This plate closes the body of a racing quadcopter and carries a 180 g battery, held by a strap that passes beneath it and pressing with about 15 N in the hardest pull-up. With the origin at the frame's centre and y toward the tail, it rests on 5 mm standoffs at (±15, ±28.5) and (±15, 78) and on two 5 mm thick camera supports with M3 threads at (±14, -78); an action camera mount shares the four front screws and adds about 10 N. The pilot's camera, tilted fully up, pushes its 14 mm lens through the plate's level on the middle line, ahead of y = -73, and the power leads pass 20 mm to the right at y = 32. It flies outdoors, must be light, and 3,000 are made a year.

Between the front and middle standoffs the battery rests on a 57 mm span. Taken as a single force in the middle, 15 N gives 15 × 57 / 4 = 214 N mm. With 20 mm of width left beside the windows, 2 mm of phenolic laminate sees 214 / (20 × 2² / 6) = 16 MPa, which it bears easily. I rout it from sheet, which needs no tool of its own.

The outline follows the screws. It is 38 mm wide at the standoffs and 32 mm between them, where the strap goes round, and it stays clear of the power leads.

The nose is cut back to y = -72 between two horns that reach the front screws. The lens then clears the edge by 0.8 mm at full tilt. A large window behind the nose and four pairs of small ones lighten the plate and leave a spine down the middle.

CAD program (CadQuery, mm):

```python
"""Top plate."""

import math
import cadquery as cq

TOP_T = 2
M3_CLEAR = 3.2
POST_X, POST_Y, TAIL_Y = 15, 28.5, 78
CAGE_X = 14
CAGE_TOP_Y = -78
POSTS_AT = [(a * POST_X, y) for y in (-POST_Y, POST_Y, TAIL_Y) for a in (1, -1)]
MOUNT_AT = [(CAGE_X, CAGE_TOP_Y), (-CAGE_X, CAGE_TOP_Y)] + POSTS_AT[:2]
TOP_HALF = [(5, -72, 8), (10, -77, 6), (10.5, -82.5, 3), (18, -82.5, 3.8), (17, -68, 30), (17, -40, 30), (19.5, -POST_Y, 8),
            (16, -16, 20), (16, 16, 20), (19.5, POST_Y, 8), (15.5, 41, 20), (15.5, 66, 16), (19, 75, 4), (19, 82, 3.5),
            (11.5, 82, 3.5), (9, 77.5, 4)]
TOP_WINDOWS = [[(3.5, -21, 1.2), (9.5, -21, 1.2), (8.5, -4, 1.2), (4.5, -11, 3)],
               [(4.5, 4, 1.2), (9, 12, 3), (9, 23, 1.5), (4.5, 23, 1.5)],
               [(6, 33, 1.6), (9.4, 33, 1.6), (9.4, 50, 1.6), (6, 50, 1.6)],
               [(9, 55, 1.2), (9, 72, 1.2), (2.5, 72, 1.2), (2.5, 63, 3)]]
TOP_NOSE_WINDOW = [(-10, -67, 4), (10, -67, 4), (10, -31, 4), (-10, -31, 4)]


def outline(corners):
    """A closed outline from corners (x, y, radius), each rounded by a true arc."""
    arcs = []
    for before, (x, y, radius), after in zip(corners[-1:] + corners[:-1], corners, corners[1:] + corners[:1]):
        corner = cq.Vector(x, y)
        a, b = ((cq.Vector(*p[:2]) - corner).normalized() for p in (before, after))
        half = math.acos(max(-1, min(1, a.dot(b)))) / 2
        reach = radius / math.tan(half)
        crown = corner + (a + b).normalized() * (radius / math.sin(half) - radius)
        arcs.append((corner + a * reach, crown, corner + b * reach))
    last = arcs[-1][2]
    path = cq.Workplane("XY").moveTo(last.x, last.y)
    for start, crown, end in arcs:
        path = path.lineTo(start.x, start.y).threePointArc((crown.x, crown.y), (end.x, end.y))
    return path.close()


def mirrored(corners):
    return [(-x, y, r) for x, y, r in reversed(corners)]


def whole(half):
    return outline(half + mirrored(half))


def in_pairs(windows):
    return [outline(side) for window in windows for side in (window, mirrored(window))]


plate = whole(TOP_HALF).extrude(TOP_T)
for window in in_pairs(TOP_WINDOWS) + [outline(TOP_NOSE_WINDOW)]:
    plate = plate.cut(window.extrude(TOP_T))

result = (
    plate.faces(">Z").workplane(origin=(0, 0, 0))
    .pushPoints(MOUNT_AT + POSTS_AT[2:])
    .hole(M3_CLEAR)
)
```
